Running the length of a drone's wing at 28° of sweep, this web keeps two carbon strips, 10 mm wide and 1 mm thick, apart under the upper and lower skins. Measured square out from the wing's root, it starts at a 3 mm root rib, crosses 3 mm ribs at 145, 227 and 525 mm, and must end before a tip block at 793 mm. The skins are about 45 mm apart at the root, 29 mm at 230 mm and 17 mm at the tip. The tubes that carry the wing end at the 145 mm rib. In a 4 g pull-up the bending there is 16 N m, and the spar's inner end pushes on the root rib with about 100 N. We make 240 a year.

The carbon strips take the bending, so the web has only to hold them apart and carry shear. Plywood 3 mm thick is enough, and laser cutting follows the taper from about 42 mm high at the root to 15 mm at the tip, leaving room for the strips and their glue.

At the inner end a tab 16 mm high enters the root rib; 100 N over 16 × 3 mm is 2 MPa. At the three crossings the web is slotted from the chord line upwards and the ribs drop over it, which fixes their positions without a jig. The slots are 5.2 mm wide because 3 mm ribs cross at 28°.

The worst place is the 145 mm rib, where only about 13 mm of web is left below the slot. Shear there peaks near 1.5 × 100 / (13 × 3) = 4 MPa, and the glued rib fills the gap.

The model, in CadQuery:

```python
"""Spar. The web between the caps, which are the carbon strips. Its tab in the root rib and its halving with the joiner rib, at 145 mm, hand the wing's bending to the tubes that carry the wing.

The part's x runs along the sweep from the web's inner end, 4.5 mm outside the wing's root; y is up from the chord line and z aft through the plywood.
Stations such as KINK and TIP count from the drone's middle, where the wing's root is at 255.3."""

import math
import cadquery as cq

BOND, PARTING = 0.12, 0.09  # glue line, and half of the one between upper and lower skin
PLY = 3
TAB_PLAY = 0.2  # a slot is so much larger than its tab
REFLEX = 0.5  # the section is fuller above at the front and below at the rear
ROOT, KINK, TIP, ROOT_GAP = 255, 485, 1070, 0.3
WING = [(ROOT, 209, 604, 26, 20, 0), (KINK, 346, 616, 17, 12, 0), (TIP, 688, 858, 10, 7, 5)]
TIP_BLOCK = 22
JOINER_END = 403
SPAR, SPAR_CAP, OUTER_RIB_Y = ((296, ROOT), (728, TIP)), (10, 1), 780
SPAR_TAB = (3, 16)
Z = cq.Vector(0, 0, 1)
SIDES = (-1, 1)  # lower and upper skin, or front and rear edge of a strip


def cos(degrees):
    return math.cos(math.radians(degrees))


def tan(degrees):
    return math.tan(math.radians(degrees))


def wing_row(y):
    a, b = WING[:2] if abs(y) < KINK else WING[1:]
    return [u + (v - u) * (abs(y) - a[0]) / (b[0] - a[0]) for u, v in zip(a[1:], b[1:])]


def fullness(s):
    """NACA four-digit thickness at a share of the chord, 1 at its thickest."""
    return 2.969 * math.sqrt(s) - 1.26 * s - 3.516 * s**2 + 2.843 * s**3 - 1.036 * s**4


def foil(s, y, side):
    """A point on the inside of the upper (1) or lower (-1) skin."""
    lead, trail, above, below, rise = wing_row(y)
    return cq.Vector(lead + s * (trail - lead), y, side * (above if side > 0 else below) * fullness(s) * (1 + side * REFLEX * (0.3 - s)) + rise * s + side * PARTING)


def normal(s, y, side):
    along = foil(s + 1e-6, y, side) - foil(max(s - 1e-6, 0), y, side)
    return along.normalized().cross(foil(s, y + 0.5, side) - foil(s, y - 0.5, side)).normalized() * side


def share(x, y):
    lead, trail = wing_row(y)[:2]
    return max((x - lead) / (trail - lead), 1e-4)


def height(x, y, side=1, out=0.0):
    """Height of the surface that lies so far outside the skin's inside."""
    s = share(x, y)
    return foil(s, y, side).z + out / normal(s, y, side).z


def spar_x(y):
    (x0, y0), (x1, y1) = SPAR
    return x0 + (x1 - x0) * (y - y0) / (y1 - y0)


SPAR_SWEEP = math.degrees(math.atan2(SPAR[1][0] - SPAR[0][0], TIP - ROOT))
WING_BAY = ROOT + ROOT_GAP + PLY, TIP - TIP_BLOCK - 0.2  # from the root rib to the tip block
START, END = [cq.Vector(spar_x(y), y, 0) for y in (WING_BAY[0] + 1.5, WING_BAY[1])]
WEB_PLACE = cq.Plane(origin=START, xDir=END - START, normal=(END - START).cross(Z))


def web_edge(side, faces, gap=BOND):
    """Points along the spar, a gap inside one skin at each of the faces named; x runs along it from its start."""
    length = (END - START).Length
    runs = sorted({0, length / 2, length * 0.75, length, length * (KINK - START.y) / (END.y - START.y)})
    points = []
    for u in runs:
        spots = [WEB_PLACE.toWorldCoords((u, 0, w)) for w in faces]
        points.append((u, side * min(side * height(p.x, p.y, side, -gap) for p in spots)))
    return points


def spar_slot(y):
    """Where the swept spar crosses a rib; the ribs are halved over it from above."""
    return spar_x(y) + PLY / 2 / cos(SPAR_SWEEP), PLY / cos(SPAR_SWEEP) + PLY * tan(SPAR_SWEEP), 50


CAP_FACES = [(PLY + side * SPAR_CAP[0]) / 2 for side in SIDES]


def cap_line(side, under=0):
    return [(u, z - side * under) for u, z in web_edge(side, CAP_FACES, BOND / 2)]


lower, upper = [cap_line(side, SPAR_CAP[1]) for side in SIDES]
spar = cq.Workplane("XY").polyline(lower + upper[::-1]).close().extrude(PLY)
tab = cq.Workplane("XY").center(0, SPAR_TAB[0]).rect(2 * PLY / cos(SPAR_SWEEP), SPAR_TAB[1]).extrude(PLY)
spar = spar.union(tab)

for rib_y in (JOINER_END, KINK, OUTER_RIB_Y + PLY):
    y = rib_y - PLY / 2
    x, wide, high = spar_slot(y)
    u = WEB_PLACE.toLocalCoords(cq.Vector(x, y, 0)).x
    slot = cq.Workplane("XY", origin=(u, 0, 0)).box(wide + TAB_PLAY, high, PLY, centered=(True, False, False))
    spar = spar.cut(slot)

result = spar
```
